Bait boats drop their load through a door in the roof of a tunnel between two hulls. Design the door panel, 200 a year.

Datum: middle of the hinge axis, which runs along y; x toward the latch, z up, in mm.

- Opening: in the roof's flat underside at z = 9.5, from x = -0.8 to 94.8 and y = -147.8 to 147.8. It need not be watertight, but bait must not fall past.
- Hinge: a 4 mm pin between two blocks whose inner faces are at y = ±153.5.
- Latch catch: stands on top, on two M3 screws at x = 69, y = 118 and 129. It is the only hold besides the hinge.
- Stiffener: a 12 mm square tube, 278 long, welded underneath at x = 10.
- Tunnel wall: x = 104 on the latch side.

The load is 25 N of bait. The door falls open by its own weight and is pushed shut a little past its latched place. Splash and wet bait.

A flat panel with hinge ears is a sheet-metal piece. I laser-cut it from 2 mm aluminium 5052, which bends well, and powder-coat it after the stiffener is welded on.

The flat is 98 x 298 mm and covers the opening. Its top is at z = 8, which leaves 1.5 mm to the roof. That holds bait and lets the door go past its latched place.

Three sides are flanged downward with 2 mm inside bends, to z = -5.2. They stiffen the edges, and the two end flanges also serve as hinge ears. The pin's 4.2 mm holes have at least 2.9 mm of metal round them. They are drilled after welding, so heat can't shift the axis, and plugged during coating, as up to 0.1 mm of powder on their walls could take all the pin's 0.2 mm of play. The ears stand at y = ±153, with 0.5 mm to each block.

The free edge reaches x = 99, so it swings down 5 mm clear of the wall. Two 3.4 mm holes take the catch's screws.

CAD program (CadQuery, mm):

```python
"""Door. The hinge is the y axis."""

import cadquery as cq

BAY_Z = 136
MOUTH_Y = 204
HINGE_X, HINGE_Z, DOOR_GAP = -47, 126.5, 1.5  # the gap lets the door be pushed past its latched place
DOOR_T, DOOR_R, DOOR_L, DOOR_FLANGE, DOOR_SPAN = 2, 2, 298, 9.2, (-3, 95)  # the flat between its bends, which laps the roof's opening all round
DOOR_TOP = BAY_Z - DOOR_GAP - HINGE_Z
DOOR_EAR = -5.5  # where the side flanges end, past the flat
HINGE_HOLE = 4.2
CATCH_HOLES = (8, 19)
CATCH_Y = 341
LATCH_X = 22

DOOR_CATCH_HOLES = [(LATCH_X - HINGE_X, CATCH_Y - MOUTH_Y - y) for y in CATCH_HOLES]

(x0, x1), under = DOOR_SPAN, DOOR_TOP - DOOR_T
y1 = DOOR_L / 2
outer = DOOR_R + DOOR_T
bend_z = under - DOOR_R  # the bends end and the flanges begin
low = bend_z - DOOR_FLANGE

# the flat with its two side flanges
door = (
    cq.Workplane("YZ", origin=(DOOR_EAR, 0, 0))
    .moveTo(-y1 - outer, low)
    .lineTo(-y1 - outer, bend_z)
    .tangentArcPoint((-y1, DOOR_TOP), relative=False)
    .lineTo(y1, DOOR_TOP)
    .tangentArcPoint((y1 + outer, bend_z), relative=False)
    .lineTo(y1 + outer, low)
    .lineTo(y1 + DOOR_R, low)
    .lineTo(y1 + DOOR_R, bend_z)
    .tangentArcPoint((y1, under), relative=False)
    .lineTo(-y1, under)
    .tangentArcPoint((-y1 - DOOR_R, bend_z), relative=False)
    .lineTo(-y1 - DOOR_R, low)
    .close()
    .extrude(x1 - DOOR_EAR)
)

# only the ears reach past the flat
door = door.cut(
    cq.Workplane("XY", origin=(x0, 0, bend_z))
    .box(20, 2 * DOOR_L, 20, centered=(False, True, False))
    .translate((-20, 0, 0))
)

# the end flange
end = (
    cq.Workplane("XZ")
    .moveTo(x0, DOOR_TOP)
    .lineTo(x1, DOOR_TOP)
    .tangentArcPoint((x1 + outer, bend_z), relative=False)
    .lineTo(x1 + outer, low)
    .lineTo(x1 + DOOR_R, low)
    .lineTo(x1 + DOOR_R, bend_z)
    .tangentArcPoint((x1, under), relative=False)
    .lineTo(x0, under)
    .close()
    .extrude(y1, both=True)
)
door = door.union(end)

catch_holes = (
    cq.Workplane("XY", origin=(0, 0, under))
    .pushPoints(DOOR_CATCH_HOLES)
    .circle(1.7)
    .extrude(DOOR_T)
)
hinge_hole = cq.Workplane("XZ").circle(HINGE_HOLE / 2).extrude(DOOR_L, both=True)

result = door.cut(catch_holes).cut(hinge_hole)
```
